- Closes the end of a carriage, keeps dirt off its rollers and holds two oiled felts.
- Datum: midway between two 10 mm rods at ±27.35 mm.
- Carriage end: 144 mm wide, from 14 mm below to 34 mm above; M8 threads at ±25, 23.2 mm up.
- Rail inside: 60 mm wide, top 15 mm up, with two 90 degree vees 5 mm deep at ±15.
- Belt: 25 mm wide, 18.0 to 21.7 mm up.
- Felts: 10 mm high, 8 mm thick, from rod to ±59; each is fed by a 5 x 4 mm drive-in oiler.
- Payload slots at ±48 hold nuts 16.4 mm wide, which must not slide out.
- A 3.9 mm tapping screw enters at +44, 16.3 mm up.
- End stops push on the front, beside the rail or at its upper corners, 400 N a side.
- 2,000 a year.

So many openings in one plate would be slow to mill, and 2,000 a year repay a simple mould. Everything draws one way, mostly with 1 degree of draft, so the tool needs no slides. Glass-filled PA6 takes the stop load and the screws.

The opening follows the rail: 0.6 mm over its top, about 0.45 mm beside the rods, with tongues reaching into the vees. The belt has 1 mm at each edge.

The plate is 12 mm thick. That is 8 mm for the felt channel, open at the back, and 4 mm in front for the oiler. The M8 heads sink 8 mm and lie flush. The rest is cored from behind to walls of about 3 mm, or 2 mm beside the felts and screw heads. Thinnest is the web between each head's seat and the opening over the rail: 0.9 mm at the seat's floor and 0.7 mm at the front. It is only 8 mm deep and thickens to both sides, so it still fills in the mould.

The payload slots run on through the plate, but only 14.4 mm wide at the back, so the nuts stay in the carriage. A ribbed boss takes the tapping screw.

The part in build123d (millimetres):

```python
"""Wiper plate."""

from math import pi
from build123d import *

CLEARANCE = {3: 3.4, 4: 4.5, 6: 6.6, 8: 8.6}
PROFILE = 60
PROFILE_Z = -15
GROOVE_OFFSET, VEE = 15, 5  # two grooves a face: vees on top and underneath, rod seats in the flanks
BELT_PITCH = 5
BELT_BACK = 1.6
CORD_OFFSET = 0.57
PULLEY_TEETH = 26
PITCH_R = PULLEY_TEETH * BELT_PITCH / (2 * pi)
PULLEY_R = PITCH_R - CORD_OFFSET
BELT_TOP = PULLEY_R + BELT_BACK
BODY_W = 144
BODY_TOP = 34
BODY_BOTTOM = -14
BODY_R = 3
SLOT_X, SLOT_MOUTH, SLOT_W, SLOT_LIP, SLOT_FLOOR = 48, 10.5, 14.4, 30.5, 25  # the payload slots run on, too narrow here for their nuts
SLOT_R = 0.4
END_PORT_X = 25
PLATE_T = 3
END_PORT_Z = BELT_TOP + PLATE_T / 2
WIPER_T, WIPER_EDGE, WIPER_WALL, DRAFT = 12, 2, 3, 1
WIPER_GAP_X, WIPER_GAP_Z, WIPER_BELT_X, WIPER_BELT_Z = 32.8, 15.6, 13.5, 25
WIPER_SEAT_D, WIPER_SEAT_DEPTH = 13.3, 8  # for ISO 4762 M8
WIPER_RIB, SEAT_RIB, BRIDGE_X, TARGET_BOSS_D, TONGUE_CORE_X, TONGUE_CORE_Z, TONGUE_CORE_D = 2, 4, 17, 7.8, 16.5, 17.5, 2.8  # coring
FELT_W = 10
FELT_T = 8
FELT_END = 59
FELT_ROOM = 0.15
OILER_X = 54.5
OILER_D = 5
TARGET_X = 44
TARGET_SCREW_Z = 16.3
TARGET_PILOT_D = 3.1
SIDES = (1, -1)
HANGING = (Align.CENTER, Align.CENTER, Align.MAX)


def outline(corners):
    """A face through corners (x, y) or (x, y, radius)."""
    area = sum(a[0] * b[1] - a[1] * b[0] for a, b in zip(corners, [*corners[1:], corners[0]]))
    with BuildSketch() as sketch:
        Polygon(*[c[:2] for c in corners[::1 if area > 0 else -1]], align=None)
        for radius in sorted({c[2] for c in corners if len(c) > 2}):
            spots = [Vector(c[:2]) for c in corners if c[2:] == (radius,)]
            fillet([v for v in sketch.vertices() if any((Vector(v) - s).length < 1e-6 for s in spots)], radius)
    return sketch.sketch.face()


def symmetric(half):
    """The corners of a right half, followed by their mirror images."""
    return [*half, *[(-c[0], *c[1:]) for c in reversed(half)]]


def drafted(face, height, angle):
    """A face on XY raised to a height; it narrows by the angle, or widens if that is negative."""
    prism = Solid.extrude(face, (0, 0, height))
    return prism.draft(prism.faces().filter_by(Plane.XY, reverse=True), Plane.XY, angle)


def flat_hole(d, depth):
    Cylinder(d / 2, depth, align=HANGING, mode=Mode.SUBTRACT)


def t_slot(top, width):
    """One T-slot about x = 0, from its left lip round to its right one."""
    return symmetric([(SLOT_MOUTH / 2, top, SLOT_R), (SLOT_MOUTH / 2, SLOT_LIP, SLOT_R), (width / 2, SLOT_LIP, SLOT_R), (width / 2, SLOT_FLOOR, SLOT_R)])[::-1]


def wiper_skin():
    """The wiper plate without its coring. Its back is z = 0, and y is the height."""
    vee_z = PROFILE_Z + PROFILE / 2 - VEE + 1
    gap = outline(symmetric([(WIPER_BELT_X, WIPER_BELT_Z, 0.5), (WIPER_BELT_X, vee_z + 1), (GROOVE_OFFSET, vee_z), (GROOVE_OFFSET + WIPER_GAP_Z - vee_z, WIPER_GAP_Z),
                             (WIPER_GAP_X, WIPER_GAP_Z, 0.5), (WIPER_GAP_X, BODY_BOTTOM - 2)]))
    slot = outline([c[:2] for c in t_slot(BODY_TOP + 2, SLOT_W)])
    with BuildPart() as part:
        with BuildSketch():
            with Locations((0, (BODY_TOP + BODY_BOTTOM) / 2)):
                RectangleRounded(BODY_W, BODY_TOP - BODY_BOTTOM, BODY_R)
        extrude(amount=WIPER_T, taper=DRAFT)
        fillet(part.edges().group_by(Axis.Z)[-1], WIPER_EDGE)
        for opening in (gap, Pos(SLOT_X, 0) * slot, Pos(-SLOT_X, 0) * slot):
            add(drafted(opening, WIPER_T, -DRAFT), mode=Mode.SUBTRACT)
        for side in SIDES:
            with Locations((side * END_PORT_X, END_PORT_Z, WIPER_T)):
                Cone(WIPER_SEAT_D / 2, WIPER_SEAT_D / 2 + 0.1, WIPER_SEAT_DEPTH, align=HANGING, mode=Mode.SUBTRACT)
                Cone(CLEARANCE[8] / 2 - 0.1, CLEARANCE[8] / 2 + 0.1, WIPER_T, align=HANGING, mode=Mode.SUBTRACT)
            with Locations((side * OILER_X, 0, WIPER_T)):
                flat_hole(OILER_D, WIPER_T - FELT_T)
        with Locations((TARGET_X, TARGET_SCREW_Z, WIPER_T)):
            Cone(TARGET_PILOT_D / 2 - 0.1, TARGET_PILOT_D / 2 + 0.12, WIPER_T, align=HANGING, mode=Mode.SUBTRACT)
    return part.part


def wiper_coring():
    """The pockets in the back: over the belt, above the vee tongues, in the legs, and a channel for each felt."""
    w, deep = WIPER_WALL, WIPER_T - WIPER_WALL
    left, right, low, high = WIPER_GAP_X + w, BODY_W / 2 - w, BODY_BOTTOM + w, BODY_TOP - w
    inner, outer, under_slot = SLOT_X - SLOT_W / 2 - w, SLOT_X + SLOT_W / 2 + w, SLOT_FLOOR - w
    rib, felt, seat = FELT_W / 2 + WIPER_RIB, FELT_W / 2 + FELT_ROOM, END_PORT_X + WIPER_SEAT_D / 2 + w - 0.5
    leg = [(left, low, 1), (right, low, 1), (right, high, 1), (outer, high, 1), (outer, under_slot, 1), (inner, under_slot, 1), (inner, high, 1),
           (END_PORT_X + SEAT_RIB, high, 0.8), (seat, END_PORT_Z + w, 3), (seat, under_slot), (left, under_slot - w), (left, rib, 1), (FELT_END + WIPER_RIB, rib, 1), (FELT_END + WIPER_RIB, -rib, 1), (left, -rib, 1)]
    channel = [(WIPER_GAP_X - 1, -felt), (FELT_END + FELT_ROOM, -felt), (FELT_END + FELT_ROOM, felt), (WIPER_GAP_X - 1, felt)]
    with BuildSketch() as deep_pockets:
        add([outline(leg), outline([(-c[0], *c[1:]) for c in leg]), outline(symmetric([(END_PORT_X - SEAT_RIB, high, 0.8), (BRIDGE_X, WIPER_BELT_Z + w, 1)]))])
        with Locations((TARGET_X, TARGET_SCREW_Z)):
            Circle(TARGET_BOSS_D / 2, mode=Mode.SUBTRACT)
            Rectangle(WIPER_RIB, TARGET_BOSS_D, align=(Align.CENTER, Align.MIN), mode=Mode.SUBTRACT)
    with BuildSketch() as shallow_pockets:
        add([outline(channel), outline([(-x, y) for x, y in channel])])
        with Locations(*[(side * TONGUE_CORE_X, TONGUE_CORE_Z) for side in SIDES]):
            Circle(TONGUE_CORE_D / 2)
    return [drafted(face, depth, DRAFT) for sketch, depth in ((deep_pockets, deep), (shallow_pockets, FELT_T)) for face in sketch.faces()]


with BuildPart() as part:
    add(wiper_skin())
    add(wiper_coring(), mode=Mode.SUBTRACT)

result = part.part
```
